Please design the side cover of a robot's forearm, 1,500 a year. It hides a belt drive and leaves one socket reachable.

x runs along the forearm from the elbow axis, y outward from the middle plane; the forearm rolls about the line z = 50. The casting's flat side is at y = 33. Its edge is a 42 mm radius about (270, 50), with straight flanks that narrow to 40.8 mm half height at x = 60. M3 threads: x = 91 and 239, each at z = 18 and 82.

Pulleys of up to 13.3 mm radius at x = 156 and 270, z = 50, reach y = 48.3. The socket fills x 89.5 to 104.5 and z 35 to 65, out to y = 47.

The elbow stands still up to x = 80 and is 43 mm wide from the middle. When the arm is folded, the upper arm comes within 57.5 mm of the roll axis between x = 81 and 105. Dry room, IP30.

Rolling past the folded upper arm decides the section. A square-edged box that covers the pulleys would strike it, so the cover is crowned: near the root its surface stays within about 55.5 mm of the roll axis, against the 57.5 mm available. Such a double-curved shell is moulded, in ABS V0 with a 2.5 mm wall, which grows to about 3.3 mm on the curve between crown and rim.

The pulleys reach y = 48.3, so the crown stands at y = 52 and leaves 1.2 mm inside. Toward the elbow it slopes in to y = 45, close to the width of the part that stands still. The rim follows the casting's edge.

The socket gets an 18 × 33 mm window, about 1.3 mm larger all round than its body, which a 2.5 mm probe can't enter.

Four pillars rest on the casting and carry the screws, with heads 2.5 mm above the seat. They stand near the sloping edge, so a web ties each one to the wall; with its draft it is 1.6 to 2 mm thick.

The part in FreeCAD (millimetres):

```python
"""Forearm cover near. It is drawn on the -y side: the brief's y = 33 to 52 is y = -33 to -52 here."""

import math
import FreeCAD as App
import Part
from FreeCAD import Vector

ELBOW_OFFSET = 50
FOREARM_LENGTH = 270
DRAFT = 1.5
COVER_WALL = 2.5
WELL_D = 6.8  # the covers' screw wells
ELBOW_W = 43
ROOT_X = 81
FOREARM_W = 33
FOREARM_COVER_W = 52
FOREARM_COVER_ROWS = [(FOREARM_W, 40.8, 42), (38, 37.5, 41.5), (43, 32.5, 40), (47, 27, 38), (50, 21, 35), (FOREARM_COVER_W, 14, 30)]
FOREARM_COVER_SCREWS = [(x, z) for x in (91, 239) for z in (18, 82)]
HAND_SOCKET_X = 97


def on_side(points, y):
    """Seats at (x, z) points of the near side face: z points out of the face, x lies along the link's x."""
    return [App.Placement(Vector(x, y, z), App.Rotation(Vector(1, 0, 0), 90)) for x, z in points]


def oblong(u0, u1, v0, v1, r):
    return [(u0 + r, v0 + r, r), (u1 - r, v0 + r, r), (u1 - r, v1 - r, r), (u0 + r, v1 - r, r)]


def outline(circles, y, inset=0):
    """The wire at y of tangents and arcs that run round the (x, z, radius) circles."""
    rounds = [(Vector(u, y, v), r - inset) for u, v, r in circles]
    pairs = list(zip(rounds, rounds[1:] + rounds[:1]))
    normals = [math.atan2((q - p).z, (q - p).x) - math.acos((r - s) / (q - p).Length) for (p, r), (q, s) in pairs]

    def touch(p, r, a):
        return p + Vector(math.cos(a) * r, 0, math.sin(a) * r)

    edges = []
    for k, ((p, r), (q, s)) in enumerate(pairs):
        a, b = normals[k - 1], normals[k]
        sweep = (b - a) % math.tau
        edges.append(Part.Arc(touch(p, r, a), touch(p, r, a + sweep / 2), touch(p, r, b)).toShape())
        edges.append(Part.LineSegment(touch(p, r, b), touch(q, s, b)).toShape())
    return Part.Wire(edges)


def lean(depth, draft=DRAFT):
    return abs(depth) * math.tan(math.radians(draft))


def slab(circles, y0, y1):
    """An (x, z) outline drawn from y0 to y1 with draft."""
    return Part.makeLoft([outline(circles, y, lean(y - y0)) for y in (y0, y1)], True, True)


def wedge(points):
    """An (x, y) polygon drawn right through the link."""
    corners = [Vector(x, y, -400) for x, y in points]
    return Part.Face(Part.makePolygon(corners + corners[:1])).extrude(Vector(0, 0, 800))


def turned(profile):
    """The solid of a (radius, z) profile."""
    corners = [Vector(r, 0, z) for r, z in profile]
    return Part.Face(Part.makePolygon(corners + corners[:1])).revolve(Vector(0, 0, 0), Vector(0, 0, 1), 360)


def forearm_loft(rows, inset=0):
    """The near side's outlines, lofted; they begin behind the root."""
    wires = []
    for y, half, nose in rows:
        circles = [(FOREARM_LENGTH, ELBOW_OFFSET, nose), (60, ELBOW_OFFSET + half - 6, 6), (60, ELBOW_OFFSET - half + 6, 6)]
        wires.append(outline(circles, -y, inset))
    return Part.makeLoft(wires, True, False, False, 8)


def forearm_cover_form(inset=0):
    """The near cover; at its root it slopes in to the elbow's width."""
    root = [(0, -20), (ROOT_X - 0.3 + inset, -20), (ROOT_X + 0.3 + inset, -ELBOW_W - 2 + inset), (ROOT_X + 80, -FOREARM_COVER_W - 5 + inset), (0, -70)]
    rim = FOREARM_W - bool(inset)
    depth = (FOREARM_COVER_W - inset - rim) / (FOREARM_COVER_W - FOREARM_W)
    return forearm_loft([(rim + (y - FOREARM_W) * depth, half, nose) for y, half, nose in FOREARM_COVER_ROWS], inset).cut(wedge(root))


def screw_well(head):
    """The hole in a pillar and the well for the screw's head."""
    return turned([(0, 0), (1.7, 0), (1.7 + lean(head, 0.6), head), (WELL_D / 2, head), (WELL_D / 2 + lean(20), head + 20), (0, head + 20)])


def cover_shell(form, seats, head, openings=(), ribs=()):
    """A shell with a pillar down to each screw's seat; the heads lie at that height over the seats."""
    r = WELL_D / 2 + 1.6
    post = turned([(0, 0), (r, 0), (r + lean(22), head + 20), (0, head + 20)])
    within = form(COVER_WALL / 2)
    cover = form().cut(form(COVER_WALL))
    posts = [post.transformed(place.toMatrix()) for place in seats]
    cover = cover.multiFuse([part.common(within) for part in [*posts, *ribs]]).removeSplitter()
    well = screw_well(head)
    for place in seats:
        cover = cover.cut(well.transformed(place.toMatrix()))
    for opening in openings:
        cover = cover.cut(opening)
    return cover


def socket_window(x):
    return slab(oblong(x - 9, x + 9, ELBOW_OFFSET - 16.5, ELBOW_OFFSET + 16.5, 2.5), -FOREARM_COVER_W - 2, -FOREARM_W - 7)


webs = [slab(oblong(x - 1.3, x + 1.3, *sorted((z, z + math.copysign(12, z - ELBOW_OFFSET))), 1), -FOREARM_COVER_W, -FOREARM_W - 0.5) for x, z in FOREARM_COVER_SCREWS]  # tie the pillars to the wall

result = cover_shell(forearm_cover_form, on_side(FOREARM_COVER_SCREWS, -FOREARM_W), 2.5, [socket_window(HAND_SOCKET_X)], webs)
Part.show(result)
```
